A sheet-metal tray, 2 m long and loaded with electronics, has to be joined at each end to a round plate that stands square to it. Design that joint; it is used at both ends, so four a year.

Datum: the plate's face and the upper side of the tray's floor, on the centreline. The plate has two M6 threads at ±38 mm, 10 mm above the floor. They are 12 mm deep in the one plate, which is aluminium, and run right through the other, which is 15 mm of acetal. The tray is 3 mm thick, with two 5.5 mm holes at ±18 mm, 35 mm from the plate's face. Its screws come from below.

The rack weighs about 15 kg, so each end carries 75 N. Above the floor, 35 mm of height is free, and 70 mm of length before the first electronic unit. The width may be up to 130 mm. It is dry inside the hull, and the plates must stay square to the tray when the rack is drawn out.

The joint turns a corner between a thin floor and a plate. A bent angle would flex, while a solid block keeps the two square and needs only sawing, drilling and tapping.

The block is 6061-T6 flat bar, 100 mm wide, 20 mm high and 45 mm long. Two 6.6 mm holes run through its whole length at mid-height, for long M6 screws into the plate. The 75 N act 35 mm from the plate, which makes 2.6 N m. Over the 10 mm from the screws to the block's edge that is about 260 N, shared by two screws.

Two M5 threads enter from below, 11 mm deep, and the block's height leaves over 6 mm of metal above their core holes. They lie at ±18 mm, well inside the long holes at ±38 mm, so the drillings don't meet. Tumbling breaks the sawn edges, and the block stays bare.

The model, in CadQuery:

```python
"""Rack foot."""

import cadquery as cq

PORT, STARBOARD = -1, 1
SIDES = (PORT, STARBOARD)
RACK_FOOT = (45, 100, 20)
RACK_FOOT_SCREWS = (38, 18)
PITCH = {3: 0.5, 4: 0.7, 5: 0.8, 6: 1, 8: 1.25, 10: 1.5, 12: 1.75, 20: 2.5}
CLEARANCE = {3: 3.4, 4: 4.5, 5: 5.5, 6: 6.6, 8: 9, 12: 13}


def tap(part, d, depth):
    """A blind thread, with its core hole three pitches deeper."""
    pitch = PITCH[d]
    return part.cboreHole(d - pitch, d, depth, depth + 3 * pitch)


def make_rack_foot():
    """From the face that seats on the plate, at the block's mid-height, 10 above the tray's floor; z runs along the tray, y up."""
    length, width, height = RACK_FOOT
    part = (
        cq.Workplane("XY")
        .box(width, height, length, centered=(True, True, False))
        .faces(">Z")
        .workplane(origin=(0, 0, length))
        .pushPoints([(side * RACK_FOOT_SCREWS[0], 0) for side in SIDES])
        .hole(CLEARANCE[6])
    )
    screws = part.copyWorkplane(
        cq.Workplane("XZ", origin=(0, -height / 2, length - 10))
    ).pushPoints([(side * RACK_FOOT_SCREWS[1], 0) for side in SIDES])
    return tap(screws, 5, 11)


result = make_rack_foot()
```
